For landing, a drone that hovers nose up looks at the ground with a laser rangefinder facing aft, and this housing carries it under the tail. With x to port from the centreline, y aft from a point 252 behind the nose and z up from the wing's chord plane, the sensor is 16 wide, 12 long and 9 high, centred at x -45 and y 330 with its base at z -31.3. A clear window, 16 x 9 x 1, goes against its rear face.

The belly above slopes from z -29 at y 296 to -17 at y 339. The sensor's lead comes through a 5 mm hole in it at x -45 and y 316. As the aircraft rocks back on its pads, the ground comes up to a line, in y and z, from (179, -64.5) to (413, -30), which the housing mustn't reach. It meets rain and a 16.5 m/s airflow; the sensor must be replaceable. Quantity: 100 a year.

The sensor hangs below a rising belly, so the housing is a hollow fairing that grows from a 6 mm nose at y 296 to 18.1 wide at the sensor, then ends square. Walls are 0.9, since only air presses on it.

Its floor is at z -32.4. The ground line passes y 339 at about z -41, so more than 8 mm remains.

The sensor slides in from behind with 0.15 all round, against a low stop that leaves its lead free. The window closes the opening, and silicone holds both so that they peel out. The walls run 3 mm past the sensor, which shades the window and keeps spray off it.

A flange, 4 wide and 1 thick, follows the belly along the nose and both sides for bonding. The fit to a curved belly and the inner pocket suit nylon powder printing; paint finishes the outside.

The part in CadQuery (millimetres):

```python
"""Rangefinder pod. The rangefinder looks aft out of it, past the tail pad: that is down in the hover. It never touches the ground."""

import math
import cadquery as cq

SEAM = 0.15  # bond line between upper and lower skins, in the chord plane
GLUE = 0.15  # bond line between skin and frame
HEEL = 0.7  # height of a trailing edge as trimmed
THINNING = {7: 0.7, 8: 0.5, 9: 0.7}  # the skin's share of its thickness at the corners of that edge
BELLY = 48
# the belly around the pod: x, y, chord, edge, bevel, blend of the crease, and the lower side's knee, back, height, rise and run
BODY = [
    (-158, -154, 469, 1.5, 1.5, 4, (102, 320, BELLY, 0.15, 0.72)),
    (-100, -191, 532, 1.5, 1.5, 35, (103, 357, BELLY, 0.15, 0.72)),
    (-51, -222, 613, 1.5, 1.5, 3, (134, 388, BELLY, 0.15, 0.7)),
    (0, -252, 643, 1.5, 1.5, 5, (164, 418, BELLY, 0.15, 0.7)),
    (51, -222, 613, 1.5, 1.5, 3, (134, 388, BELLY, 0.15, 0.7)),
]
FLANGE = 1
POD_NOSE, POD_WALL, POD_FLANGE = 6, 0.9, 4  # the width of its nose, its wall, and the width of its flange
RANGER, RANGER_AT, RANGER_LEAD = (16, 12, 9), (-45, 330, -31.3), (-45, 316)  # 76 off the ground when the aircraft stands on its tail; the hole for its lead, sealed with silicone
RANGER_HOOD = 3
RANGER_POD_FROM = 296


def poles(station):
    """The ten control points of one side of an aerofoil: nose curve, crest, tail curve, bevel and the trimmed edge."""
    x, y, chord, edge, bevel, _, (knee, back, high, rise, run) = station
    rest = chord - bevel - back
    outline = [(0, 0), (0, rise * high), (run * knee, high), (knee, high), (back, high), (back + 0.35 * rest, high),
               (back + 0.65 * rest, (high + edge) / 2), (chord - bevel, edge), (chord, min(edge / 2, HEEL)), (chord, 0)]
    return [cq.Vector(x, y + along, z) for along, z in outline]


def inset(rows, wall):
    """The rows moved in, each in its own plane, so that the surface through them lies a wall further in."""
    across, moved = cq.Vector(1, 0, 0), []
    for k, row in enumerate(rows):
        new = []
        for i, p in enumerate(row):
            sides = [(b - a).cross(across).normalized() for a, b in ((row[max(i - 1, 0)], p), (p, row[min(i + 1, 9)])) if a != b]
            inward = sum(sides, cq.Vector(0, 0, 0)).normalized()
            steps = [rows[j][i] - p for j in (k - 1, k + 1) if 0 <= j < len(rows)]
            slant = sum(min(math.hypot(1, s.dot(inward) / s.dot(across)), 2) for s in steps) / len(steps)
            new.append(p + inward * (wall * slant / inward.dot(sides[0]) * THINNING.get(i, 1)))
        moved.append(new)
    return moved


def toward(row, other, distance):
    """The row carried along the surface toward another, into a plane that far from its own."""
    return [p + (q - p) * (distance / abs(q.x - p.x)) for p, q in zip(row, other)]


def panels(wall):
    """The surface over the pod as panels: two rows where it is ruled, three where a crease is blended."""
    given = [poles(s) for s in BODY]
    rows = [given[0]]
    for k in range(1, len(given) - 1):
        blend = BODY[k][5]
        rows += [toward(given[k], given[k - 1], blend), given[k], toward(given[k], given[k + 1], blend)]
    rows.append(given[-1])
    rows = inset(rows, wall)
    rows[5] = [(p + q * 2 + r) * 0.25 for p, q, r in zip(rows[4], rows[5], rows[6])]
    return [rows[3:5], rows[4:7], rows[6:8]]


def section(row):
    """The tail curve of the belly, closed above the chord plane."""
    curve = [cq.Vector(p.x, p.y, -p.z - SEAM / 2) for p in row[4:8]]
    front, rear = cq.Vector(curve[0].x, curve[0].y, 1), cq.Vector(curve[-1].x, curve[-1].y, 1)
    return cq.Wire.assembleEdges([
        cq.Edge.makeBezier(curve),
        cq.Edge.makeLine(curve[-1], rear),
        cq.Edge.makeLine(rear, front),
        cq.Edge.makeLine(front, curve[0]),
    ])


def body_layer(depth):
    """The body over the pod, a depth inside the skin's outer face."""
    first, *others = [cq.Solid.makeLoft([section(row) for row in group], len(group) == 2) for group in panels(depth)]
    layer = cq.Workplane(obj=first)
    for other in others:
        layer = layer.union(cq.Workplane(obj=other), tol=1e-4)
    return layer


def pod(x, half, start, knee, end, floor):
    """A hollow fairing on a flange, up to the chord plane: it widens from its nose to its knee, and ends square."""
    side = [(POD_NOSE / 2, start), (half, knee), (half, end)]
    corners = [(x + a, b) for a, b in side] + [(x - a, b) for a, b in side[::-1]]

    def prism(z, grow, height):
        wire = cq.Wire.makePolygon([cq.Vector(a, b, z) for a, b in corners], close=True)
        wire = wire.fillet2D(2, [v for v in wire.Vertices() if v.Y < start + 0.1])
        if grow:
            wire = wire.offset2D(grow, "arc")[0]
        return cq.Workplane(obj=cq.Solid.extrudeLinear(wire, [], cq.Vector(0, 0, height)))

    beyond = cq.Workplane("XY", origin=(x, end, 0)).box(100, 100, 100, centered=(True, False, True))
    return (
        prism(floor - POD_FLANGE, POD_FLANGE, POD_FLANGE - floor)
        .intersect(body_layer(-GLUE - FLANGE))
        .cut(beyond)
        .union(prism(floor, 0, -floor))
        .cut(prism(floor + POD_WALL, -POD_WALL, -floor))
    )


x, y, z = RANGER_AT
width, height, back, end = RANGER[0] + 2 * GLUE, RANGER[2] + 2 * GLUE, y - RANGER[1] / 2 - GLUE, y + RANGER[1] / 2 + RANGER_HOOD


def block(length, tall):
    """A block as wide as the rangefinder's bay, forward from the pod's end and up from the bay's floor."""
    return cq.Workplane("XY", origin=(x, end - length, z - GLUE)).box(width, length, tall, centered=(True, False, False))


shell = (
    pod(x, width / 2 + POD_WALL, RANGER_POD_FROM, RANGER_LEAD[1], end, z - GLUE - POD_WALL)
    .union(block(RANGER_HOOD + RANGER[1] / 2, height + POD_WALL))
    .union(block(end - back + POD_WALL, 1.5))  # leaves the rangefinder's stop
    .cut(block(end - back, height))
    .cut(body_layer(-GLUE))
)

result = shell
```
